This part joins an IEC 63 B5 motor to the worm barrel of a reducer and holds the input seal. Distances run from the barrel's end face toward the motor.
- Motor: face at 15 mm, 140 outside, spigot 95 across and 3 high, four holes for M8 on a 115 circle at 45 degrees. It weighs about 5 kg and hangs from this part.
- Barrel: 54 outside, bored 32 H7, six M5 threads on a 45 circle, one of them at the bottom. The joint must hold oil.
- A floating bearing ends 9 mm inside the barrel and needs 1 mm free.
- Lip seal 20 x 32 x 5, on a shaft track that runs from -8 to 8.7 mm.
- Splashed water that gets in behind the motor must run out.
- 5,000 a year.

A 140 mm disc that is mostly air suits pressure die casting in A380. The web is 3.5 mm thick and conical, between an inner ring that locates the motor and an outer rim, with eight ribs joining the two.

Four solid pads carry the M8 studs. The metal there is 10.4 mm thick, enough for 10 mm of thread. The middle pad is only 7 high, so M5 hex heads end at 10.5, clear of the motor's spigot at 12.

The spigot is 8 long, which leaves the bearing its 1 mm, and carries an O-ring groove. The 95 register and the 32 seal seat are turned in one set-up while the part is held by that spigot, so motor and worm line up. At the bottom, a notch 4.5 deep in the inner ring passes behind the 3 mm motor spigot, and a second one in the rim lets the water out. Alone, these two would drain the middle and the bottom pocket between ring and rim, but not the other three pockets: the stud pads reach the motor's face and close them off. So there are four more notches, 5 wide, where that water collects: one 2.5 deep in the rim just above each lower pad, and one 4.5 deep in the ring just above each upper pad, from where the water runs through the middle to the bottom. They cut about 1 mm into the pads' flanks, so that no sill holds water back.

The part in FreeCAD (millimetres):

```python
"""Motor flange."""

import math
import FreeCAD as App
import Part
from FreeCAD import Vector

stock, bore_stock = 0.5, 0.3  # on the machined faces and bore mouths of the pressure die castings
draft = 2
blend = 0.8
input_bearing = (20, 32, 7)
input_seal = (20, 32, 5)
groove_width = 2
groove_depth = 1.15
groove_land = 1.5
screw_hole = 5.5
register_play = 0.03
spigot_play = 0.03
end_circle = 45
flange_screws = 6
seal_lead = 0.5
rib_width = 2.5
rib_low = 1.5
flange_d, motor_register, register_depth, stud_circle, stud_d = 140, 95, 4, 115, 8
flange_height, rim_height, ring_width, web_t = 15, 8.5, 4.5, 3.5
pad_d, pad_top, stud_pad, stud_core = 61, 7, 15, 6.2
pair_angle, pair_width, pair_height = 12, 2, 2
drain_width, rim_drain, ring_drain = 5, 2.5, 4.5  # the notches in the ring pass behind the motor's spigot
rim_drain_angles, ring_drain_angles = (0, 53, -53), (0, 145, -145)  # from the bottom; the side ones cut into the stud pads' upper flanks
ejector_d, ejector_circle, ejector_depth = 6, 48, 0.3
flange_spigot, flange_bore = 8, 24
cover_d = 55
edge = 0.5


def slope(length, angle=draft):
    return length * math.tan(math.radians(angle))


def rounded(points, corners):
    """A closed polygon with a radius at the listed corners, given as {index: radius}."""
    pieces = []  # start, end and arc of each corner
    for k, p in enumerate(points):
        if k not in corners:
            pieces.append((p, p, None))
            continue
        radius = corners[k]
        before = (points[k - 1] - p).normalize()
        after = (points[(k + 1) % len(points)] - p).normalize()
        half = before.getAngle(after) / 2
        reach = radius / math.tan(half)
        start, end = p + before * reach, p + after * reach
        middle = p + (before + after).normalize() * (radius / math.sin(half) - radius)
        pieces.append((start, end, Part.Arc(start, middle, end).toShape()))
    edges = []
    for k, (start, end, arc) in enumerate(pieces):
        edges.append(Part.makeLine(pieces[k - 1][1], start))
        if arc:
            edges.append(arc)
    return Part.Wire(edges)


def turned(points, blends={}):
    """A body of revolution about z, from (radius, height) corners."""
    profile = rounded([Vector(r, 0, z) for r, z in points], blends)
    return Part.Face(profile).revolve(Vector(0, 0, 0), Vector(0, 0, 1), 360)


def polar(shape, count, start=0):
    """Copies of a shape evenly spaced about z."""
    return [shape.rotated(Vector(0, 0, 0), Vector(0, 0, 1), start + k * 360 / count) for k in range(count)]


def rib(width, *stations):
    """A drafted rib along x with rounded crest and roots; stations are (x, floor, crest)."""
    sections = []
    for x, floor, crest in stations:
        root = width / 2 + slope(crest - floor)
        flank = [(root + blend, floor - 1), (root + blend, floor - 0.05), (root, floor - 0.05), (width / 2, crest)]
        outline = flank + [(-y, z) for y, z in flank[::-1]]
        sections.append(rounded([Vector(x, y, z) for y, z in outline], dict.fromkeys(range(2, 6), 0.6)))
    return Part.makeLoft(sections, True, True)


def spigot_cutter(bore, length):
    """Leaves a seat face on z = 0 and, under it, a spigot with lead-in and O-ring groove."""
    r, groove, end = (bore - spigot_play) / 2, -groove_land - groove_width, -length
    return turned([(0, end), (r - edge, end), (r, end + edge), (r, groove), (r - groove_depth, groove), (r - groove_depth, -groove_land),
                   (r, -groove_land), (r, 0), (cover_d, 0), (cover_d, end - 1), (0, end - 1)])


def flange_back(r, over=0):
    """The point at radius r on the flange's conical back, or so much over it."""
    return r, over + (r - cover_d / 2) * (flange_height - rim_height) / ((flange_d - cover_d) / 2)


def flange_body():
    """The outside of the flange casting; z runs from the barrel's end toward the motor, x downward."""
    top, low, spigot = flange_height + stock, -flange_spigot - stock, input_bearing[1] / 2 + stock
    return turned([(0, low), (spigot, low), (spigot + slope(flange_spigot), -stock), (cover_d / 2, -stock), flange_back(cover_d / 2 + 1),
                   flange_back(flange_d / 2 - slope(rim_height)), (flange_d / 2, top), (0, top)], {2: blend, 5: 2})


def flange_casting():
    """Parted on the motor face."""
    top, low, ring, rim = flange_height + stock, -flange_spigot - stock, motor_register / 2, flange_d / 2 - ring_width
    seal, floor, lean = input_seal[1] / 2 - bore_stock, pad_top - input_seal[2] + stock, slope(rim_height, 3)
    casting = flange_body()
    casting = casting.cut(turned([(ring + ring_width, top), flange_back(ring + ring_width + lean, web_t),
                                  flange_back(rim - lean, web_t), (rim, top)], {1: blend, 2: blend}))
    casting = casting.cut(turned([(0, top), (ring - bore_stock, top), flange_back(ring - bore_stock - lean, web_t),
                                  flange_back(pad_d / 2 + lean, web_t), (pad_d / 2, pad_top), (seal, pad_top), (seal - lean, floor),
                                  (flange_bore / 2, floor), (flange_bore / 2 - 1.5 * lean, low), (0, low)],
                                 {2: blend, 3: blend, 6: blend}))

    inner, outer = flange_back(ring + 2, web_t), flange_back(rim + 1, web_t)
    pair = rib(pair_width, (*flange_back(pad_d / 2 - 1, web_t), pad_top - 0.5), (*inner, inner[1] + pair_height))
    casting = casting.fuse(polar(pair, flange_screws, -pair_angle) + polar(pair, flange_screws, pair_angle)).removeSplitter()
    web_rib = rib(rib_width, (*inner, flange_height - rib_low), (*outer, flange_height - rib_low))
    casting = casting.fuse(polar(web_rib, 8, 22.5)).removeSplitter()
    pad = rib(stud_pad, (*inner, top), (*outer, top))
    casting = casting.fuse(polar(pad, 4, 45)).removeSplitter()

    core = Part.makeCone(stud_core / 2 - slope(top, 2.5), stud_core / 2, top, Vector(stud_circle / 2, 0, 0))
    casting = casting.cut(polar(core, 4, 45))

    for r, depth, angles in ((ring, ring_drain, ring_drain_angles), (rim, rim_drain, rim_drain_angles)):
        sections = []
        for down in (-1, depth + stock):  # from 1 above the casting, to cut clean through the pads' rounded crests
            inset = slope(down, 2 * draft)
            x, y = ring_width - inset, drain_width / 2 - inset
            sections.append(Part.makePolygon([Vector(r + ring_width / 2 + i * x, j * y, top - down)
                                              for i, j in ((-1, -1), (1, -1), (1, 1), (-1, 1), (-1, -1))]))
        notch = Part.makeLoft(sections, True, True)
        casting = casting.cut([notch.rotated(Vector(0, 0, 0), Vector(0, 0, 1), angle) for angle in angles])

    ejector = Part.makeCylinder(ejector_d / 2, 1, Vector(ejector_circle / 2, 0, pad_top - ejector_depth))
    casting = casting.cut(polar(ejector, 2, -30) + polar(ejector, 2, 30))
    web_z = flange_back((stud_circle - ejector_d) / 2, web_t - 0.1)[1]
    ejector = Part.makeCylinder(ejector_d / 2, 2, Vector(stud_circle / 2, 0, web_z))
    return casting.cut(polar(ejector, 6, 30))


flange = flange_casting()
flange = flange.cut(Part.makeBox(flange_d + 2, flange_d + 2, stock + 1, Vector(-flange_d / 2 - 1, -flange_d / 2 - 1, flange_height)))
ring, step = (motor_register + register_play) / 2, flange_height - register_depth
flange = flange.cut(turned([(0, step), (ring, step), (ring, flange_height - edge), (ring + edge, flange_height), (0, flange_height)]))
seal, floor = input_seal[1] / 2, pad_top - input_seal[2]
flange = flange.cut(turned([(0, floor), (seal, floor), (seal, pad_top - seal_lead), (seal + seal_lead, pad_top), (0, pad_top)]))
flange = flange.cut(spigot_cutter(input_bearing[1], flange_spigot))
screw = Part.makeCylinder(screw_hole / 2, pad_top, Vector(end_circle / 2, 0, 0))
flange = flange.cut(polar(screw, flange_screws))
stud = Part.makeCylinder(stud_d / 2, flange_height, Vector(stud_circle / 2, 0, 0))
flange = flange.cut(polar(stud, 4, 45))

result = flange.removeSplitter()
Part.show(result)
```
